- Swings an action camera's plate up and down on a quadcopter and holds it at the chosen angle. One each side, alike; 2,000 a year.
- Datum: the pivot, an M3 screw. Distances are forward along the plate and up from it, in mm.
- A second M3 screw, fixed in the frame, stands 25.5 from the pivot, 35 degrees above the horizon. It clamps this part against a flat plate.
- The camera's plate must tilt from 35 to 65 degrees. It is 2 thick, reaches from 5.6 to 20.2 forward, and its underside is 2 above the pivot. M2 screws come down through it at 9 and 16.8, with 4 mm of thread.
- The camera pulls with 7.2 N, up to 33 mm from the pivot, shared by both sides.
- The pilot resets the angle by hand at the field.

Each side sees half of 7.2 x 33 = 238 N mm, which the clamp screw holds with 4.7 N at its radius. Friction does that easily, so a plain slot is enough; teeth would only allow steps.

The M2 threads decide material and thickness. They run down through the edge, and 3.5 mm of 7075 aluminium leaves 0.75 mm on each side. The part is milled as a profile and tapped.

It is a bar 6.4 mm deep with a curved leg at its front end. The leg holds a slot of 25.5 mm radius, 3.3 mm wide and 30 degrees long, which gives the 35 to 65 degrees and stops at both ends. Its walls are 1.55 mm. At the M2 hole nearer the pivot, the bar bends at about 8 MPa.

The plate's seat lies between two shoulders 1.6 mm high, lower than the plate, so they don't touch the camera. Outer edges are chamfered 0.3 mm for the pilot's fingers.

The part in OpenSCAD (millimetres):

```openscad
// Mount bracket. The pivot is the origin; forward along the plate is -x, up from it is +y.

$fn = 96;
eps = 0.01;

M3_CLEAR = 3.2;
BRACKET_T = 3.5;
MOUNT_R = 25.5;
MOUNT_RANGE = 30;
BRACKET_SEAT = 2;
BRACKET_LEG = 6.4;
BRACKET_SLOT = 3.3;
BRACKET_EDGE = 0.3;
// corners (x, y, radius)
BRACKET = [
    [3.6, 3.6, 3.5], [-3.4, 3.6, 1],
    [-4.9, BRACKET_SEAT, 1.1], [-20.7, BRACKET_SEAT, 1.1],
    [-22.2, 3.6, 1], [-MOUNT_R, 3.6, 0],
    [-MOUNT_R, -4.4, 0], [3.6, -4.4, 3.5]
];
MOUNT_BOLTS = [-16.8, -9];
INSIDE_R = 2;  // fillet between the plate and the leg

function unit(v) = v / norm(v);
function xy(p) = [p.x, p.y];

function arc(centre, r, start, end, steps = 24) =
    [for (i = [0:steps])
        let (a = start + (end - start) * i / steps)
        centre + r * [cos(a), sin(a)]];

// The arc at corner p, between a and b, with the outline inset by d.
function rounded(a, p, b, d) =
    let (
        e = unit(xy(p) - xy(a)),
        f = unit(xy(b) - xy(p)),
        side = sign(cross(e, f)),
        centre = xy(p) + p.z * (f - e) / abs(cross(e, f)),
        start = atan2(e.y, e.x) - 90 * side
    )
    arc(centre, p.z - side * d, start, start + atan2(cross(e, f), e * f));

// The plate's outline, inset by d; its forward end lies within the leg.
function outline(d) =
    let (
        y = BRACKET[7].y - INSIDE_R,
        reach = MOUNT_R - BRACKET_LEG / 2 - INSIDE_R,
        centre = [-sqrt(reach * reach - y * y), y],
        a = 180 + asin(-y / reach)
    )
    concat(
        [for (i = [0:4])
            each rounded(BRACKET[(i + 7) % 8], BRACKET[i], BRACKET[i + 1], d)],
        [[-MOUNT_R, BRACKET[5].y - d], MOUNT_R * [cos(a), sin(a)]],
        arc(centre, INSIDE_R + d, a, 90),
        rounded(BRACKET[6], BRACKET[7], BRACKET[0], d)
    );

module plate() {
    h = BRACKET_T / 2;
    levels = [
        [-h, BRACKET_EDGE], [BRACKET_EDGE - h, 0],
        [h - BRACKET_EDGE, 0], [h, BRACKET_EDGE]
    ];
    n = len(outline(0));
    polyhedron(
        points = [for (l = levels) for (p = outline(l[1])) [p.x, p.y, l[0]]],
        faces = concat(
            [[for (i = [0:n - 1]) i]],
            [[for (i = [n - 1:-1:0]) 3 * n + i]],
            [for (k = [0:2]) for (i = [0:n - 1])
                let (p = k * n + i, q = k * n + (i + 1) % n)
                each [[p, p + n, q + n], [p, q + n, q]]]
        ),
        convexity = 6
    );
}

// Cross-section of half width w and half height h, narrowing by c at the faces.
module section(w, h, c) {
    z = BRACKET_T / 2 - BRACKET_EDGE;
    polygon([
        [c - w, -h], [w - c, -h], [w, -z], [w, z],
        [w - c, h], [c - w, h], [-w, z], [-w, -z]
    ]);
}

module arc_slot(r, start, end, width, h, c) {
    rotate([0, 0, start])
        rotate_extrude(angle = end - start, $fn = 360)
            translate([r, 0])
                section(width / 2, h, c);
    for (a = [start, end])
        rotate([0, 0, a])
            translate([r, 0, 0])
                rotate_extrude()
                    intersection() {
                        section(width / 2, h, c);
                        translate([0, -h]) square([width, 2 * h]);
                    }
}

difference() {
    union() {
        plate();
        arc_slot(MOUNT_R, 179, 180 + MOUNT_RANGE, BRACKET_LEG,
                 BRACKET_T / 2, BRACKET_EDGE);
    }
    arc_slot(MOUNT_R, 180, 180 + MOUNT_RANGE, BRACKET_SLOT,
             BRACKET_T / 2 + eps, -BRACKET_EDGE - eps);
    cylinder(h = BRACKET_T + 2 * eps, d = M3_CLEAR, center = true);
    for (x = MOUNT_BOLTS)
        translate([x, BRACKET_SEAT + eps, 0])
            rotate([90, 0, 0])
                cylinder(h = 2 * BRACKET_LEG + eps, r = 1);  // M2 through
}
```
